This hollow insulator encloses the interrupter of a 145 kV outdoor breaker and separates its two line terminals, whose flat faces are 1400 mm apart. Metal flanges with 312 mm sockets hold it, 95 mm deep at the bottom and 120 mm at the top, and an O-ring of 255 mm bore and 7 mm cord seals on each end face. The contacts inside measure up to 184 mm across. It holds SF6 at 5 bar, and at 11 bar before the rupture disc opens, while the line pulls 1250 N sideways at the top terminal. Rain and dust call for at least 3625 mm of creepage between the flanges. We need 900 a year.

Pressure, weather and creepage all point to glazed porcelain, turned from a pugged blank and fired. The bore is 230 mm, 23 mm clear of the contacts all round. A 290 mm core leaves a 30 mm wall. At 11 bar the hoop stress is highest at the bore, 1.1 x (145² + 115²) / (145² - 115²) = 4.8 MPa, and the line pull adds about 1.1 MPa of bending.

The ends are 296 mm across, which leaves 8 mm all round for cement in the sockets. Their faces are ground after firing, because the O-rings seal directly on them. Cement does not grip smooth glaze, and at 11 bar the gas, sealed at 269 mm, pulls on each joint with 1.1 x π/4 x 269² = 62 kN. So I have porcelain grit of 1 to 2 mm fired onto the outside over the lowest 85 mm and the top 110 mm. The grit leaves at least 6 mm for the cement and ends 10 mm inside each socket's mouth. On the shorter band the gas puts 62 000 / (π x 296 x 85) = 0.8 MPa of shear, and the line pull adds about 0.3 MPa, which is little for cement keyed into grit.

Between the flanges I fit 29 sheds at 39 mm pitch, alternately 444 and 408 mm across, so water dripping from a wide rim falls clear of the narrower one below. Their tops slope 15° to shed rain. The surface path comes to about 4.8 m. Rims and roots are rounded, since sharp ones would chip.

CAD program (CadQuery, mm):

```python
"""Chamber porcelain."""

import cadquery as cq
from math import cos, radians, sin, tan


def polar(r, angle, about=(0, 0)):
    return about[0] + r * cos(radians(angle)), about[1] + r * sin(radians(angle))


CHAMBER_L, CHAMBER_END, CHAMBER_CORE, CHAMBER_SHEDS = 1400, 296, 290, (444, 408)
SHED_PITCH = 39
CHAMBER_COUNT = 29
CHAMBER_FIRST = 120
SHED_RIM, SHED_FACETS, SHED_ROOT, SHED_SLOPES = 3.5, 5, 3, (7, 15)  # rims and roots in facets
CHAMBER_BORE = 230

length = CHAMBER_L
inside = CHAMBER_BORE
end = CHAMBER_END  # without the grit, fired on over the lowest 85 and the top 110
core = CHAMBER_CORE
sheds = CHAMBER_SHEDS
first = CHAMBER_FIRST
count = CHAMBER_COUNT

under, over = SHED_SLOPES
profile = [(inside / 2, length), (inside / 2, 0), (end / 2, 0)]
for k in range(count):
    centre = (sheds[k % 2] / 2 - SHED_RIM, first + k * SHED_PITCH)
    rim = [polar(SHED_RIM, -90 - under + (180 + under - over) * n / SHED_FACETS, centre) for n in range(SHED_FACETS + 1)]
    below, above = (end if k == 0 else core) / 2, (end if k == count - 1 else core) / 2
    low, high = [z + (r - wall) * tan(radians(slope)) for (r, z), wall, slope in ((rim[0], below, under), (rim[-1], above, over))]
    # The underside falls towards the rim, the top side too
    profile += [(below, low - SHED_ROOT), polar(SHED_ROOT, -under, (below, low)), *rim, polar(SHED_ROOT, -over, (above, high)), (above, high + SHED_ROOT)]
profile.append((end / 2, length))

result = cq.Workplane("XZ").polyline(profile).close().revolve(360, (0, 0, 0), (0, 1, 0))
```
